This ring is the housing of a robot joint's reducer and the outer half of its output bearing. Heights are from the reducer's rear face.

- Robot: 80 mm locating diameter; twelve M3 screws pass through on a 74 mm circle, at 15° and every 30°.
- Gear flange behind: face at 3 mm, with a 78.49 mm pilot from 1.4 to 3 mm to be centred. Four M3 screws on 72.4 mm, at 0° and every 90°, reach 4.9 mm past that face. A 64 × 1 mm O-ring seals it.
- Bearing: 30 rollers, 5 × 4.8 mm, alternately crossed at 45°, on a 60 mm circle at 8.6 mm. The inner ring is 59 mm outside.
- Rollers enter radially at 120°. A 7.495 mm plug closes the way, locked by a 3 × 14 mm taper pin parallel to the axis at radius 37 mm, thick end at 1 mm.
- Lip seal 68 × 5 mm, front at 19 mm.
- 124 Nm tilt, up to 780 N per roller; no bearing play.
- 20,000 a year.

A split ring would make loading easy, but its preload would then hang on screw tightness. I keep it in one piece with a 7.5 mm radial hole; a crossed roller stands at most 6.9 mm high, so it passes. The hole lies midway between two mounting screws, with 4 mm of metal on each side.

Roller pressure calls for 100Cr6, forged, turned, induction hardened at the raceway, ground and blackened. The 90° groove is 0.002 mm narrower than the rollers, for preload, and has a 1 mm wide relief at its root so that the flanks can be ground right through. Between that relief and the mounting holes 1.5 mm remains, and 1 mm beside the four rear threads. The plug is pinned in while the groove is ground.

The bore is 61 mm, which clears the inner ring by 1 mm. A skirt of 78.5 mm centres the gear flange with 0.01 mm of play. The O-ring groove is 0.78 mm deep, which squeezes the cord by 22%. Threads run 6 mm deep for screws that reach 4.9 mm.

CAD program (FreeCAD, mm):

```python
"""Outer ring. The housing: one piece, with the raceway in its bore, the lip seal's seat in front and the skirt that centres the gear flange behind."""

import FreeCAD as App
import Part
from FreeCAD import Vector
from math import cos, radians, sin, sqrt, tan

UNIT_D = 80
HOUSING_PCD, HOUSING_HOLES = 74, 12
BOLT_HOLE_D = 3.5
SCREW_D, SCREW_PITCH, HOLDING_SCREWS = 3, 0.5, 4
THREAD_DEPTH, TAP_DRILL_DEPTH = 6, 7.5
DRILL_POINT = 140
BREAK, EDGE, LEAD_IN = 0.15, 0.3, 0.5
RIM_T = 3
REAR_PCD = 72.4
RIM_PILOT_D = 78.5
SKIRT_Z = 1.5
ROLLER_PCD = 60
ROLLER_Z = 8.6
ROLLER_D = 5
ROLLER_PRELOAD = 0.002  # each groove is this much narrower than its graded rollers
VEE = (ROLLER_D - ROLLER_PRELOAD) / sqrt(2)  # from the roller circle to a groove's apex
RELIEF_W, RELIEF_DEPTH = 1, 0.2  # at each groove's root
OUTER_TOP, OUTER_SINK_D = 19, 4.5
OUTER_BORE, SEAT_FILLET = 61, 0.5
PLUG_D = 7.5
PLUG_ANGLE = 120
PIN_D, PIN_LENGTH, PIN_TAPER, PIN_GRIP = 3, 14, 1 / 50, 0.01  # ISO 2339 taper pin, driven home in ring and plug
PIN_Z, PIN_CORE_D, PIN_HOLE_DEPTH = 1, 2.9, 13.5  # its thick end stands out of the ring, to be drawn by
PIN_SEAT_Z = PIN_Z + PIN_LENGTH - PIN_GRIP / PIN_TAPER
SEAL_D, SEAL_W = 68, 5
GLAND_W = 1.4
GLAND_DEPTH = 0.78
REAR_ORING_BORE = 64


def polar(radius, angle):
    return radius * cos(radians(angle)), radius * sin(radians(angle))


def raceway(land_d):
    """The 90 degree groove in a bearing ring's land, with its root relief, from below upward."""
    side = 1 if land_d > ROLLER_PCD else -1
    apex = ROLLER_PCD / 2 + side * VEE
    half = [(land_d / 2, abs(apex - land_d / 2)), (apex - side * RELIEF_W / 2, RELIEF_W / 2), (apex + side * RELIEF_DEPTH, RELIEF_W / 2)]
    return [(r, ROLLER_Z - h) for r, h in half] + [(r, ROLLER_Z + h) for r, h in reversed(half)]


HOUSING_BOLTS = [polar(HOUSING_PCD / 2, 360 * (k + 0.5) / HOUSING_HOLES) for k in range(HOUSING_HOLES)]
REAR_SCREWS = [polar(REAR_PCD / 2, 360 * k / HOLDING_SCREWS) for k in range(HOLDING_SCREWS)]
PIN_AT = polar(HOUSING_PCD / 2, PLUG_ANGLE)


def polyline(points):
    """The straight edges through (radius, z) points."""
    return Part.makePolygon([Vector(r, 0, z) for r, z in points]).Edges


def turned(edges):
    """The solid of revolution about z of a closed profile."""
    return Part.Face(Part.Wire(edges)).revolve(Vector(0, 0, 0), Vector(0, 0, 1), 360)


def tapped_hole():
    """The room of a blind M3 hole, from z = 0 downward."""
    core = (SCREW_D - SCREW_PITCH) / 2
    point = TAP_DRILL_DEPTH + core / tan(radians(DRILL_POINT / 2))
    return turned(polyline([(0, 0), (0, -point), (core, -TAP_DRILL_DEPTH), (core, -THREAD_DEPTH),
                            (SCREW_D / 2, -THREAD_DEPTH), (SCREW_D / 2, 0), (0, 0)]))


def pin_hole_radius(z):
    """The taper pin's hole at that height; past the pin's thin end it runs on parallel."""
    return (PIN_D + max((PIN_SEAT_Z - z) * PIN_TAPER, 0)) / 2


def pin_hole():
    """The room of the blind taper hole through outer ring and plug."""
    end, core = RIM_T + PIN_HOLE_DEPTH, PIN_CORE_D / 2
    return turned(polyline([(0, RIM_T), (pin_hole_radius(RIM_T) + BREAK, RIM_T),
                            *[(pin_hole_radius(z), z) for z in (RIM_T + BREAK, PIN_SEAT_Z, end)],
                            (core, end), (0, end + core / tan(radians(DRILL_POINT / 2))), (0, RIM_T)]))


bore, outside, seat, gland = OUTER_BORE / 2, UNIT_D / 2, SEAL_D / 2, REAR_ORING_BORE / 2
floor, skirt, thread, taper = OUTER_TOP - SEAL_W, RIM_PILOT_D / 2, tapped_hole(), pin_hole()

outer = polyline([
    (bore, RIM_T + LEAD_IN), (bore + LEAD_IN, RIM_T),
    # O-ring groove
    (gland, RIM_T), (gland, RIM_T + GLAND_DEPTH), (gland + GLAND_W, RIM_T + GLAND_DEPTH), (gland + GLAND_W, RIM_T),
    (skirt, RIM_T), (skirt, SKIRT_Z + EDGE),
    (skirt + EDGE, SKIRT_Z), (outside - BREAK, SKIRT_Z), (outside, SKIRT_Z + BREAK),
    (outside, OUTER_TOP - LEAD_IN), (outside - LEAD_IN, OUTER_TOP), (seat + LEAD_IN, OUTER_TOP),
    (seat, OUTER_TOP - LEAD_IN), (seat, floor + SEAT_FILLET)])
mid = SEAT_FILLET * (1 - sqrt(0.5))
corner = Part.Arc(Vector(seat, 0, floor + SEAT_FILLET), Vector(seat - mid, 0, floor + mid),
                  Vector(seat - SEAT_FILLET, 0, floor)).toShape()
inner = polyline([
    (seat - SEAT_FILLET, floor), (bore + LEAD_IN, floor), (bore, floor - LEAD_IN),
    *reversed(raceway(OUTER_BORE)), (bore, RIM_T + LEAD_IN)])
ring = turned(outer + [corner] + inner)

holes = []
sink_depth = (OUTER_SINK_D - BOLT_HOLE_D) / 2  # 90 degree countersink
for x, y in HOUSING_BOLTS:
    holes.append(Part.makeCylinder(BOLT_HOLE_D / 2, OUTER_TOP, Vector(x, y, 0)))
    holes.append(Part.makeCone(OUTER_SINK_D / 2, 0, OUTER_SINK_D / 2, Vector(x, y, OUTER_TOP), Vector(0, 0, -1)))
for x, y in REAR_SCREWS:
    place = App.Placement(Vector(x, y, RIM_T), App.Rotation(Vector(1, 0, 0), 180))
    holes.append(thread.transformed(place.toMatrix()))
# Loading hole between two mounting holes, and the blind hole for its plug's pin
holes.append(Part.makeCylinder(PLUG_D / 2, UNIT_D, Vector(0, 0, ROLLER_Z), Vector(*polar(1, PLUG_ANGLE), 0)))
holes.append(taper.translated(Vector(*PIN_AT, 0)))
for hole in holes:
    ring = ring.cut(hole)

result = ring
Part.show(result)
```
